Design the upper body shell of a caged toy quadcopter that gets dropped from 1 m; we need 100,000 a year. Take the middle of the cross axle as datum, X along it, nose to -Y, Z up. The shell meets and must centre a lower one, with 1 mm walls, at z = -2, on a rim from y = -20 to 21 and 30 mm across at its widest. The 1.8 mm axle passes out through both sides and is already in place when the shell goes on from above. Propellers sweep above z = 10.5; the frame inside reaches z = 2. Tapping screws 1.4 by 5 mm come from below at (0, -17.6) and (±10.5, 18.3), the rear pair through frame tabs with tops at z = -4. A battery socket 6.2 mm wide, its top at z = -3.4, needs covering at the tail. Two lamps below should show as eyes.

ABS gives a good visible surface and is tough enough inside a cage, and injection moulding suits the yearly number. The wall is 0.95 mm. The roof rises to 7.7 mm and its raised spine to 8.3 mm, leaving over 2 mm under the blades.

The axle slots are open to the rim, so the shell drops straight over the rod and the mould needs no slide. At the axle's height they are 3.7 mm wide, about 0.9 mm clear of it on each side.

Two tabs reach 1.3 mm below the rim and centre the lower shell with 0.2 mm play. The rear bosses run down to z = -4 and press on the frame's tabs. All three have 1.1 mm pilot holes, cored nearly to the roof to make the bosses less thick. The rear two are still solid out to the tail's corners, about 2.5 mm thick beside the hole and over twice the wall, and the front one is solid out to the nose, about 2 mm thick ahead of its hole, so sink marks can show at all three; look for them on the first mouldings. A small tongue at the tail closes over the socket. Bent slots let the lamps show; vents, chevrons and fins complete the outside.

The model, in build123d:

```python
"""Canopy."""

import functools
import math
from build123d import *

DRAFT, FINE_DRAFT = 1, 0.6
PILOT_D = 1.1
BOSS_D = 3
SEAM_Z = -2
PLATE_Z = -4
BOARD_Z = -3.4
SOCKET_W = 6.2
WALL, CANOPY_WALL, TAIL_Y = 1, 0.95, 21
RIM = [(12.7, 24), (13.4, 15), (14.3, 2), (15, -8), (14.5, -13.5), (12.3, -17), (7.4, -19.2), (0, -20)]
CANOPY_LEVELS = [
    (SEAM_Z, RIM),
    (3.5, [(12.4, 24), (12.9, 15), (13.6, 2), (14.6, -8), (14.1, -13.3), (11.9, -16.6), (7.2, -18.7), (0, -19.5)]),
    (9.5, [(11.9, 24), (12, 15), (12.1, 2), (13.2, -8), (12.8, -12.6), (10.8, -15.5), (6.6, -17.5), (0, -18.2)]),
]
ROOF = [(-23, 0.6, 2), (-17, 5.1, 2), (-11, 7, 1.8), (-4, 7.6, 1.2), (4, 7.7, 0.6), (11, 6.9, 0.5), (18, 5, 0.3), (26, 3.2, 0.2)]  # y, height, fall to the side
ROOF_HALF_W, SHOULDER_R, RELIEF = 17, 2.4, 0.3
BAND = [(7.4, -22), (7.4, -16), (6.6, -10.5), (9.2, -0.5), (11, 1.5), (10.4, 5.5), (5, 7.5)]
BROW = [(6, -22), (8.2, -22), (8.2, -17), (9.8, -13.5), (11.5, -6), (10.6, -5.6), (8.9, -13.2), (7, -16.5)]  # a bead each side of the band; it runs on down the belly
RIDGE = [(12.2, 2.2), (13.1, 2.2), (12, 16.5), (11.3, 16.5)]  # along each shoulder, from the axle's slot to the outer fin
CHEVRON_Y, CHEVRON_PITCH, CHEVRONS, CHEVRON_HALF_W, CHEVRON_SWEEP, CHEVRON_W = -12.4, 1.6, 4, 5.6, 2, 0.9
SPINE = [(0.8, 2), (2.4, 6), (2.9, 19.6)]
EYE = [(1.7, -5.6), (3.2, -5.4), (5, -1.8), (7.4, 3.2), (6.5, 3.7), (2.9, -1.4)]
VENT = [(5.6, 10.8), (9, 10.9), (9.8, 12.6), (6.6, 12.5)]
FINS = [(11.7, 16, 20.6, 5.9), (3.3, 14, 17.4, 7.5)]  # x, foot, tip, height
FIN_T = 0.95
AXLE_SLOT_W, AXLE_SLOT_Z = 3.4, 3
CRADLE_PLAY = 0.1
NOSE_SCREW = (0, -17.6)
TAIL_SCREWS = [(10.5, 18.3), (-10.5, 18.3)]
RIB_T = 0.95
TAB_Y = -8
SHELL_PLAY = 0.2
PILOT_TOP = 3.1  # the bosses are cored nearly to the roof


def tan(degrees):
    return math.tan(math.radians(degrees))


def flat(points, plane=Plane.XY):
    """A face through the points of a plane."""
    area = sum(a[0] * b[1] - b[0] * a[1] for a, b in zip(points, [*points[1:], points[0]]))
    return Face(Wire.make_polygon([plane.from_local_coords(p) for p in (points if area > 0 else points[::-1])]))


def box_outline(x0, x1, y0, y1):
    return [(x0, y0), (x1, y0), (x1, y1), (x0, y1)]


def both_sides(half):
    return [*half, *((-x, y) for x, y in half[::-1] if x)]


def grown(points, by):
    """The polygon with each side moved outward."""
    way = math.copysign(1, sum(a[0] * b[1] - b[0] * a[1] for a, b in zip(points, [*points[1:], points[0]])))
    corners = [Vector(p) for p in points]
    normals = [(b - a).normalized().cross(Vector(0, 0, way)) for a, b in zip(corners, [*corners[1:], corners[0]])]
    return [tuple(p + (m + n) * (by / (1 + m.dot(n))))[:2] for p, m, n in zip(corners, [normals[-1], *normals], normals)]


def drafted(points, *heights, widest=None, draft=DRAFT):
    """An upright prism that has the outline at one height, the first if not given, and draws in from there."""
    widest = heights[0] if widest is None else widest
    rings = [[(x, y, z) for x, y in grown(points, -abs(z - widest) * tan(draft))] for z in heights]
    sides = [[a[k - 1], a[k], b[k], b[k - 1]] for a, b in zip(rings, rings[1:]) for k in range(len(points))]
    return Solid(Shell([Face(Wire.make_polygon(corners)) for corners in (rings[0], *sides, rings[-1])]))


def across(points, half, plane=Plane.YZ):
    """A profile drawn in the plane, run out to both sides of it."""
    return Solid.extrude(flat(points, plane.offset(-half)), plane.z_dir * 2 * half)


def turned(points, at=(0, 0)):
    """A body of revolution about an upright axis, from (radius, height) points."""
    return Solid.revolve(flat(points, Plane.XZ), 360, Axis.Z).moved(Pos(*at))


def post(at, d, foot, tip, draft=DRAFT):
    """A round post or core pin, d across at its tip."""
    return turned([(0, foot), (d / 2 + abs(tip - foot) * tan(draft), foot), (d / 2, tip), (0, tip)], at)


def shell_outline(half, z, inset):
    line = Edge.make_spline([(x, y, z) for x, y in both_sides(half)])
    spots = [k / 32 for k in range(33)]
    points = [line.position_at(t) + line.tangent_at(t).cross(Vector(0, 0, 1)) * inset for t in spots]
    points = [Vector(p.X, half[0][1], z) if k in (0, 32) else p for k, p in enumerate(points)]
    return Wire([Edge.make_spline(points, parameters=spots), Edge.make_line(points[-1], points[0])])


@functools.cache
def hood(inset):
    """The canopy's smooth body, set in by so much; it runs on past the tail."""
    arches, heights = [], Edge.make_spline([(0, y, z) for y, z, _ in ROOF])
    for y, z, fall in ROOF:
        along = heights.tangent_at(Vector(0, y, z))
        y, z = y + inset * along.Z, z - inset * along.Y
        left, right = Vector(-ROOF_HALF_W, y, z - fall), Vector(ROOF_HALF_W, y, z - fall)
        low = [Vector(p.X, y, SEAM_Z - 3) for p in (right, left)]
        arches.append(Wire([Edge.make_three_point_arc(left, (0, y, z), right), *Wire.make_polygon([right, *low, left], close=False).edges()]))
    with BuildPart() as body:
        add(Solid.make_loft([shell_outline(half, z, inset) for z, half in CANOPY_LEVELS]))
        add(Solid.make_loft(arches), mode=Mode.INTERSECT)
        fillet(body.edges().filter_by(lambda e: e.position_at(0.5).Z > SEAM_Z + 1).sort_by(SortBy.LENGTH)[-1], SHOULDER_R - inset)
    return body.part


def before_tail(inset):
    return across([(-30, SEAM_Z), (TAIL_Y - inset, SEAM_Z), (TAIL_Y - inset - 14 * tan(DRAFT), SEAM_Z + 14), (-30, SEAM_Z + 14)], 30)


def axle_slots():
    """One in each side of the canopy, open to the rim."""
    half, top = AXLE_SLOT_W / 2, AXLE_SLOT_Z
    return across(both_sides([(half + (top - SEAM_Z) * tan(3), SEAM_Z), (half, top - 0.5), (half - 0.5, top)]), 20)


def fin(x, foot, tip, high):
    profile = [(foot - 3, 2), (tip + 0.15, 2), (tip, high - 0.3), (tip - 0.3, high), (tip - 1, high), (foot, high - 1.5), (foot - 3, high - 2)]
    return across(profile, 30) & drafted(box_outline(x - FIN_T / 2, x + FIN_T / 2, 0, 30), 0, 9, widest=9, draft=-FINE_DRAFT)


def shell_tab(side):
    x = RIM[3][0] - WALL - SHELL_PLAY
    profile = [(x - 1.2, SEAM_Z - 1.3), (x - 0.3, SEAM_Z - 1.3), (x, SEAM_Z - 0.7), (x, SEAM_Z), (x + 0.6, SEAM_Z), (x + 0.6, 9), (x - 1.2, 9)]
    return across([(side * u, z) for u, z in profile], 5, Plane.XZ.offset(-TAB_Y)) & drafted(box_outline(-20, 20, TAB_Y - RIB_T / 2, TAB_Y + RIB_T / 2), SEAM_Z - 2, 9, draft=-FINE_DRAFT)


def socket_tongue():
    """It closes the belly's notch over the socket."""
    return drafted(box_outline(-SOCKET_W / 2, SOCKET_W / 2, TAIL_Y - CANOPY_WALL, TAIL_Y), SEAM_Z, BOARD_Z + CRADLE_PLAY, draft=FINE_DRAFT)


chevron = lambda y: both_sides([(0, y), (CHEVRON_HALF_W, y + CHEVRON_SWEEP), (CHEVRON_HALF_W, y + CHEVRON_SWEEP - CHEVRON_W), (0, y - CHEVRON_W)])
raised = [drafted(outline, 2, 10, draft=0) for outline in (both_sides(SPINE), *(chevron(CHEVRON_Y - k * CHEVRON_PITCH) for k in range(CHEVRONS)))]
pair = lambda outline, *heights: [drafted([(side * x, y) for x, y in outline], *heights) for side in (1, -1)]
openings = [drafted([(side * x, y) for x, y in hole], 4.5, 10, draft=-DRAFT) for hole in (EYE, VENT) for side in (1, -1)]
# screw bosses, and two tabs that centre the belly
corners = [drafted(box_outline(math.copysign(abs(x) - BOSS_D / 2 - 0.1, x), math.copysign(15, x), y - BOSS_D / 2 - 0.1, TAIL_Y - CANOPY_WALL / 2), SEAM_Z, 9, draft=-FINE_DRAFT) for x, y in TAIL_SCREWS]
web = drafted(box_outline(-BOSS_D / 2, BOSS_D / 2, -25, NOSE_SCREW[1]), SEAM_Z, 9, draft=-FINE_DRAFT)
inside = [post(NOSE_SCREW, BOSS_D + 0.4, 9, SEAM_Z).fuse(web), *corners, shell_tab(1), shell_tab(-1)]
pilots = [post(NOSE_SCREW, PILOT_D, SEAM_Z, PILOT_TOP, 0), *(post(at, PILOT_D, PLATE_Z, PILOT_TOP, 0) for at in TAIL_SCREWS)]
with BuildPart() as canopy:
    add(hood(0) & before_tail(0))
    add(hood(-RELIEF) & drafted(both_sides(BAND), SEAM_Z, 10).fuse(*pair(BROW, SEAM_Z, 10)))
    add([hood(-2 * RELIEF) & Part(raised + pair(RIDGE, 2, 10)), *(fin(side * x, *rest) for x, *rest in FINS for side in (1, -1))])
    add(hood(CANOPY_WALL) & before_tail(CANOPY_WALL), mode=Mode.SUBTRACT)
    add([hood(CANOPY_WALL / 2) & Part(inside), *(post(at, BOSS_D - 0.1, SEAM_Z, PLATE_Z) for at in TAIL_SCREWS)])
    add([part & across(box_outline(-30, 30, PLATE_Z, SEAM_Z), 30) for part in inside[-2:]] + [socket_tongue()])
    add([*openings, axle_slots(), *pilots], mode=Mode.SUBTRACT)

result = canopy.part
```
